Four thrust bearings carry the ball screw of a servo press. This part holds their outer rings in the bearing holder and backs the ram's rear end stop.

Measure from the front face of the bearing set. The outer rings are 62 mm outside and 47.5 mm inside; the inner rings, up to 39.5 mm across, turn with the screw and must not be touched. The holder is 88 mm outside, with six M6 threads, 15 mm deep, on a 75 mm circle. Its end lies 1.5 mm behind the datum, and the bearings may come up to 1 mm short in all. The screw's collar, 34 mm across, passes through the middle. The rubber stop, 42/80 mm, has its back 10 mm ahead of the datum and 11 mm notches over the six screws.

The ram can hit that stop with 30 kN. A tube of 90 mm bore surrounds everything and must stay untouched, or the force reading suffers. Yearly need: 300.

The ring must press on the outer bearing rings and on nothing else. Its rear face is therefore relieved to 52 mm, 1 mm deep, clear of the inner rings. Contact runs from 52 to 61 mm, about 800 mm², so a 30 kN blow on the stop gives 38 N/mm² there. Even with bearings 1 mm short, 0.5 mm of gap to the holder remains, and the ring still clamps.

It is 10 mm thick, as the stop's position asks. Six counterbores, 6 mm deep, bring the M6 heads flush with the front and leave 4 mm of steel under them.

The bore of 36 mm runs 1 mm clear of the collar. The outside is 88 mm, 1 mm clear of the tube, so no thrust leaks past the load cell.

Turned from C45 and blackened. The face that bears on the bearings is cut last, in soft jaws, to keep it flat and true.

CAD program (CadQuery, mm):

```python
"""Clamp ring. Presses the outer rings onto the holder's floor; its screws are tightened crosswise to 6 N m."""

from math import cos, radians, sin
import cadquery as cq

FINE_EDGE = 0.2
CLEAR = {2: 2.4, 2.5: 2.9, 3: 3.4, 4: 4.5, 5: 5.5, 6: 6.6, 8: 9}
COUNTERBORE = {3: 6, 5: 9, 6: 11, 8: 14}
FLAT_ANGLE = -42
NOTCH_ANGLE = -FLAT_ANGLE
CELL_BORE = 52
HOLDER_D = 88
HOLDER_CIRCLE = 75
CLAMP_T = 10
CLAMP_BORE = 36
CLAMP_SINK = 6
RING_RELIEF = 1


def polar(r, angle):
    """A point across the axis, at an angle from the top."""
    return (r * sin(radians(angle)), r * cos(radians(angle)))


def bolt_circle(d, count, start=0):
    return [polar(d / 2, start + 360 * k / count) for k in range(count)]


CLAMP_SCREWS = bolt_circle(HOLDER_CIRCLE, 6, NOTCH_ANGLE)

clamp = (
    cq.Workplane("XY")
    .circle(HOLDER_D / 2)
    .extrude(CLAMP_T)
    .edges("%CIRCLE")
    .chamfer(FINE_EDGE)
    .faces(">Z")
    .workplane(origin=(0, 0, CLAMP_T))
    .hole(CLAMP_BORE)
)

relief = cq.Workplane("XY").circle(CELL_BORE / 2).extrude(RING_RELIEF)
clamp = clamp.cut(relief)  # clears the inner ring

clamp = (
    clamp.faces(">Z")
    .workplane(origin=(0, 0, CLAMP_T))
    .pushPoints(CLAMP_SCREWS)
    .cboreHole(CLEAR[6], COUNTERBORE[6], CLAMP_SINK)
)

result = clamp
```
